It closes the top of a magazine lift, holding the upper ends of a ball screw and two guide shafts. Datum: the screw's axis and the top edge of the column behind it.

- Screw bearing: flanged unit with a 36 mm pilot 17 mm long, four M4 screws on a 44 mm circle, fitted from above. It takes all the thrust, 2,150 N at the motor's peak.
- Shafts: 20 mm ground, at x ±60, ending 3 mm above datum height, with M8 threads in their ends.
- Column plate: 180 mm wide, from 36 to 51 mm behind the axis, with M6 threads at x ±60, 43.5 mm behind.
- Motor mount: two M6 screws at x 78, 18 mm before and behind the axis.
- Belt guard: two M4 screws at x ±20, 44 mm behind.
- A clamp passes 30 mm in front of the axis.
- Screw and shafts must stay parallel.
- 80 a year.

Three bores must keep their distances, or the lift binds. So one plate holds them all: 180 x 77 x 20 mm of 6061-T6, milled and anodised.

The shafts sit in bores of 20.05 mm, 3 mm deep, in the underside, and M8 screws from above draw them home. The bearing's pilot fits a 36 mm bore right through. At 20 mm the plate is deeper than the 17 mm pilot.

The thrust bends the plate between the shafts. Taken as a beam on two supports, 2,150 x 120 / 4 = 64,500 N mm acts where the bore leaves 41 x 20 mm, and gives 24 MPa. The column behind carries part of that too.

The front edge is 26 mm from the axis, so the clamp passes with 4 mm to spare. The M8 and M6 heads that hold the plate down are sunk, so that the motor mount and guard can lie flat over them. The threads for bearing, mount and guard go straight through.

CAD program (CadQuery, mm):

```python
"""Top plate. The screw's axis stands at x = 0, y = 76, with the column toward +y; z = 0 is the column's top edge."""

import cadquery as cq

CLEARANCE = {3: 3.4, 4: 4.5, 5: 5.5, 6: 6.6, 8: 9, 10: 11}
COUNTERBORE = {3: 6.5, 4: 8, 5: 10, 6: 11, 8: 15, 10: 18}
HEAD_SUNK = 0.5  # a cap screw's head below the face
LEAD_IN = 0.5  # chamfer of the bores
SHAFT_D = 20
SHAFT_BORE = SHAFT_D + 0.05  # the shafts are bought ground to size
SUPPORT_PILOT = 36
ELEVATOR_HALF = 90
BACK_YS = (112, 127)
BACK_SCREW_X = 60
LIFT_SHAFT_X = 60
LIFT_SHAFT_Y = 76
SHAFT_SEAT = 3
TOP_PLATE_T = 20
TOP_PLATE_FRONT = 50
FLANGED_SUPPORT_BOLTS = 44
TENSION_SCREWS = (78, 18)
GUARD_SCREWS = (20, 120)

t = TOP_PLATE_T
centre = (0, LIFT_SHAFT_Y, t)

top = cq.Workplane("XY", origin=(0, TOP_PLATE_FRONT, 0)).box(
    2 * ELEVATOR_HALF, BACK_YS[1] - TOP_PLATE_FRONT, t, centered=(True, False, False)
)

# pilot of the FK12 support
top = top.faces(">Z").workplane(origin=centre).hole(SUPPORT_PILOT)
top = top.faces(">Z").edges("%CIRCLE").chamfer(LEAD_IN)

# seats of the lift shafts
top = (
    top.faces("<Z")
    .workplane(origin=(0, LIFT_SHAFT_Y, 0))
    .pushPoints([(-LIFT_SHAFT_X, 0), (LIFT_SHAFT_X, 0)])
    .hole(SHAFT_BORE, SHAFT_SEAT)
)
top = top.faces("<Z").edges(cq.selectors.RadiusNthSelector(0)).chamfer(LEAD_IN)

# threads for the support and the guard
top = (
    top.faces(">Z")
    .workplane(origin=centre)
    .polarArray(FLANGED_SUPPORT_BOLTS / 2, 45, 360, 4)
    .hole(4)
    .faces(">Z")
    .workplane(origin=(0, GUARD_SCREWS[1], t))
    .pushPoints([(-GUARD_SCREWS[0], 0), (GUARD_SCREWS[0], 0)])
    .hole(4)
)

# screws into the lift shafts and the back
top = (
    top.faces(">Z")
    .workplane(origin=centre)
    .pushPoints([(-LIFT_SHAFT_X, 0), (LIFT_SHAFT_X, 0)])
    .cboreHole(CLEARANCE[8], COUNTERBORE[8], 8 + HEAD_SUNK)
    .faces(">Z")
    .workplane(origin=(0, sum(BACK_YS) / 2, t))
    .pushPoints([(-BACK_SCREW_X, 0), (BACK_SCREW_X, 0)])
    .cboreHole(CLEARANCE[6], COUNTERBORE[6], 6 + HEAD_SUNK)
)

# threads for the tension screws
top = (
    top.faces(">Z")
    .workplane(origin=centre)
    .pushPoints([(TENSION_SCREWS[0], -TENSION_SCREWS[1]), TENSION_SCREWS])
    .hole(6)
)

result = top
```
